The last gear but one in a small servo sees hard knocks and up to 0.13 N m at stall, at no more than 290 rpm. It runs on a fixed 1.2 mm steel pin and rests on the 2.1 mm hub of a faster gear below. That hub's top is z=0, in mm.

On one side, 7.2 away, a 10-tooth pinion of module 0.4, shift +0.25, drives it from z=3.25 to 6.35. Under that pinion is a drum of radius 3.45.

On the opposite side, 9.0 away, it drives the output wheel: 24 teeth, module 0.5, shift −0.1, from z=−1.0 to 3.3. Above that wheel the output shaft rises with a radius of 3.28.

All teeth have a 20° pressure angle. The ceiling is at z=6.55. The gear is lowered into place last, between the other two. Yearly need: 20,000.

Centres and modules settle the teeth: 36 − 10 = 26 for the wheel and 36 − 24 = 12 for the pinion.

The wheel goes on top. There it passes over the output wheel with 0.25 mm to spare and, at 10.9 mm across, clears the output shaft by 0.27 mm. The pinion below it, 6.96 mm across, clears the drum by a similar amount.

The pinion carries the heaviest load, about 43 N, on 3.3 mm of shared face. That calls for glass-filled nylon, PA6-GF30. The wheel's 2.8 mm face takes 25 N.

Both toothings are one moulding, so no joint has to pass the torque. The bore runs the full 6.35 mm and is reamed to 1.22 mm, which keeps the gear upright on its thin pin. It is greased.

The pinion's lower end has its tips chamfered by 0.15 mm, so the gear finds its way into mesh from above. At the ceiling it has 0.2 mm of end play.

The part in CadQuery (millimetres):

```python
"""Third gear."""

from math import acos, cos, hypot, pi, radians, sin, tan
import cadquery as cq


class Mesh:
    def __init__(self, module, pinion, wheel, shifts, tips, roots, backlash):
        self.module, self.pinion, self.wheel = module, pinion, wheel
        self.shifts, self.tips, self.roots = shifts, tips, roots
        self.backlash = backlash


MESH_3 = Mesh(0.4, 10, 26, (0.25, -0.25), (4.88, 10.9), (3.27, 9.32), 0.03)
MESH_4 = Mesh(0.5, 12, 24, (0.1, -0.1), (6.96, 12.64), (5.08, 10.8), 0.03)
PRESSURE_ANGLE = 20
GEAR_3_Z, WHEEL_3_FACE = 3.8, 2.8
GEARS_TOP = 10.15
TOOTH_CHAMFER = 0.15
PIN_BORE = 1.22
BORE_LEAD = 0.3


def polar(r, angle):
    return (r * cos(angle), r * sin(angle))


def teeth(mesh, wheel, z=0):
    """Involute outline, at the height z, of a mesh's pinion, with a tooth on +x, or of its wheel, with a gap there. The roots are fully round."""
    m, count = mesh.module, mesh.wheel if wheel else mesh.pinion
    alpha, pitch = radians(PRESSURE_ANGLE), 2 * pi / count
    base, tip, root = m * count / 2 * cos(alpha), mesh.tips[wheel] / 2, mesh.roots[wheel] / 2
    thickness = m * (pi / 2 + 2 * mesh.shifts[wheel] * tan(alpha)) - mesh.backlash / 2

    def slope(radius):
        return acos(min(1, base / radius))

    def half(radius):
        return thickness / (m * count) + tan(alpha) - alpha - tan(slope(radius)) + slope(radius)

    foot = root
    for _ in range(20):  # the flanks end where the root's round is tangent to them
        gap = pitch / 2 - half(foot)
        foot = (foot + root * cos(slope(foot) + gap) / (cos(slope(foot)) - sin(gap))) / 2
    flank = [base * hypot(1, tan(slope(foot)) * (1 - k / 4) + tan(slope(tip)) * k / 4) for k in range(5)]

    outline = cq.Workplane("XY", origin=(0, 0, z)).moveTo(*polar(foot, 0.5 * wheel * pitch - half(foot)))
    for k in range(count):
        middle = (k + 0.5 * wheel) * pitch
        rise = [polar(f, middle - half(f)) for f in flank]
        fall = [polar(f, middle + half(f)) for f in flank]
        outline = (
            outline.threePointArc(rise[1], rise[2])
            .threePointArc(rise[3], rise[4])
            .threePointArc(polar(tip, middle), fall[4])
            .threePointArc(fall[3], fall[2])
            .threePointArc(fall[1], fall[0])
            .threePointArc(polar(root, middle + pitch / 2), polar(foot, middle + pitch - half(foot)))
        )
    return outline.close()


def moulded_pinion(mesh, length):
    """A mesh's pinion, from its free end at z = 0 up to its wheel. The tips are chamfered at the free end to slide into mesh."""
    r = mesh.tips[0] / 2
    chamfer = (
        cq.Workplane("XZ")
        .polyline([(r - TOOTH_CHAMFER, 0), (r + TOOTH_CHAMFER, 0), (r + TOOTH_CHAMFER, 2 * TOOTH_CHAMFER)])
        .close()
        .revolve(360, (0, 0, 0), (0, 1, 0))
    )
    return teeth(mesh, False).extrude(length).cut(chamfer)


def pin_bore(foot, top):
    """A gear's bore, with a lead-in at each end."""
    r = PIN_BORE / 2
    return (
        cq.Workplane("XZ")
        .polyline([(0, foot), (r + 0.12, foot), (r, foot + BORE_LEAD), (r, top - BORE_LEAD), (r + 0.12, top), (0, top)])
        .close()
        .revolve(360, (0, 0, 0), (0, 1, 0))
    )


def make_third_gear():
    height = GEARS_TOP - GEAR_3_Z
    return (
        moulded_pinion(MESH_4, height - WHEEL_3_FACE)
        .union(teeth(MESH_3, True, height - WHEEL_3_FACE).extrude(WHEEL_3_FACE))
        .cut(pin_bore(0, height))
    )


result = make_third_gear()
```
